This is the box of a swappable battery that slides into a robot's back. Measure x from the bay's middle, y from its end wall towards the opening, and z from its floor.

- Bay: 156.6 wide and 45.8 high.
- Cells: one 950 g block, 150 wide, 39.6 high and 70.9 long. Seven cells lie below and six above, nested, so both upper corners are free.
- Connector on the end wall: centre x 70, z 33, 8.4 wide and 16.4 high, with its two upper corners rounded. The pack's half must pass through the box.
- Lid: closes the box at y 73, with fixing points at x ±71.5, z 38.
- It is handled daily, and the cells mustn't shift if the robot falls.
- 100 a year.

Bay and cells leave little choice of size: outside 156 × 45.5 × 73, with 2 mm walls. That gives 0.3 of play at each side of the bay, and 1 mm beside the cells.

The box is printed in PA12, open at the lid's end, so the cell block slides in whole and is bonded there. The bond holds its 950 g in a fall.

The free upper corners do the rest. At the lid's end each holds a solid block, 14 deep, with a 2.3 hole for a tapping screw. At the far end, one corner takes the connector through a hole of the same keyed shape. No screw boss adds to the outside.

The connector's hole is 8.8 × 16.8, which leaves 0.2 all round for the adhesive that holds the connector. A close fit, with 0.05 at each side, is too tight for a print: PA12 can stray by 0.3 across such a hole, so the connector might not go in. Of the 0.4 across this one, 0.1 is left even then. A jig holds the connector in line with the bay's half while the adhesive sets.

The part in CadQuery (millimetres):

```python
"""Battery case. The bay's end wall lies at y = -10, and its floor at z = 73."""

import cadquery as cq

WALL = 2
PACK_HALF, PACK_LOW, PACK_HIGH, PACK_FRONT, PACK_BACK = 78, 73, 118.5, -10, 63
PACK_SCREWS = [(x, 111) for x in (-71.5, 71.5)]
PACK_PLUG = (70, 106)
PLUG_PLAY = 0.2  # at each side of the connector, for the print's stray and the adhesive
TIE_SEAT = 3  # plastic under a cover screw's head


def block(x0, x1, y0, y1, z0, z1):
    return cq.Workplane(origin=(x0, y0, z0)).box(x1 - x0, y1 - y0, z1 - z0, centered=False)


def pack_plug(grow, y0, y1):
    """Two rounded corners polarise it."""
    (x, z), w, h = PACK_PLUG, 4.2 + grow, 8.2 + grow
    return block(x - w, x + w, y0, y1, z - h, z + h).edges("|Y and >Z").fillet(3.5 + grow)


piece = (
    block(-PACK_HALF, PACK_HALF, PACK_FRONT, PACK_BACK, PACK_LOW, PACK_HIGH)
    .edges("|Y")
    .fillet(4)
    .faces(">Y")
    .shell(-WALL)
    .cut(pack_plug(PLUG_PLAY, PACK_FRONT, 0))
)

x, z = PACK_SCREWS[1]
post = block(x - 4, PACK_HALF - 1, PACK_BACK - 14, PACK_BACK, z - 4, PACK_HIGH - 1.5)
piece = piece.union(post).union(post.mirror("YZ"))

screw_holes = (
    cq.Workplane("XZ", origin=(0, PACK_BACK, 0))
    .pushPoints(PACK_SCREWS)
    .circle(2.3 / 2)
    .extrude(11 - TIE_SEAT)
)

result = piece.cut(screw_holes)
```
